Seven upright slots pierce a robot's 4 mm aluminium side frame where a sealed battery box stands against it, and rain would come through them. This part shuts the slots from the battery's side, for good.

From the middle of the centre slot, the row reaches 65 mm to each side and 16 mm up and down. A foam seal surrounds it, with its edges 73 mm to each side, 22 above and, at one end, 24 below. The battery's flat face lies 2.5 mm off the frame. Apart from water jets and a stray finger or tool from the open side, it carries no load. The robots are built at 100 a year with one such place on each side, so 200 are needed.

Only 2.5 mm is free in front of the battery, which rules out screw heads. A flat plate bonded to the frame does the job, and the bond is also the seal.

I cut it by laser from 1 mm 5052 sheet, an aluminium like the frame, so the two don't corrode each other. At 1 mm it leaves 1.5 mm to the battery.

The outline is 142 × 43 mm. It overlaps the frame by 6 mm at the ends and below, and by 5 above, which gives the adhesive a continuous band round the row. It stays 1 mm clear of the foam at the top and at least 2 elsewhere, so the seal lies on the flat frame and never on a step. The corners have a 4 mm radius, which leaves no sharp point to start peeling.

The model, in build123d:

```python
"""Slot plate. Lies flat, x along the robot and y up, with the middle of the centre slot at (182, 33); bonded over the side frame's slots inside the battery case."""

from build123d import *

SLOT_PLATE_THICK = 1


def outline(*corners):
    """A face through corners (x, y) or (x, y, radius)."""
    with BuildSketch() as sketch:
        with BuildLine():
            Polyline([c[:2] for c in corners], close=True)
        make_face()
        for x, y, *radius in corners:
            if radius and radius[0]:
                fillet(sketch.vertices().sort_by_distance((x, y, 0))[0], radius[0])
    return sketch.sketch


def rectangle(x0, x1, y0, y1, radius=0):
    return outline((x0, y0, radius), (x1, y0, radius), (x1, y1, radius), (x0, y1, radius))


def pad(face, z0, z1, on=Plane.XY, mode=Mode.ADD):
    extrude(on.offset(z0) * face, amount=z1 - z0, dir=on.z_dir, mode=mode)


def block(x0, x1, y0, y1, z0, z1, radius=0, mode=Mode.ADD):
    pad(rectangle(min(x0, x1), max(x0, x1), y0, y1, radius), z0, z1, mode=mode)


with BuildPart() as part:
    block(111, 253, 11, 54, 0, SLOT_PLATE_THICK, 4)

result = part.part
```
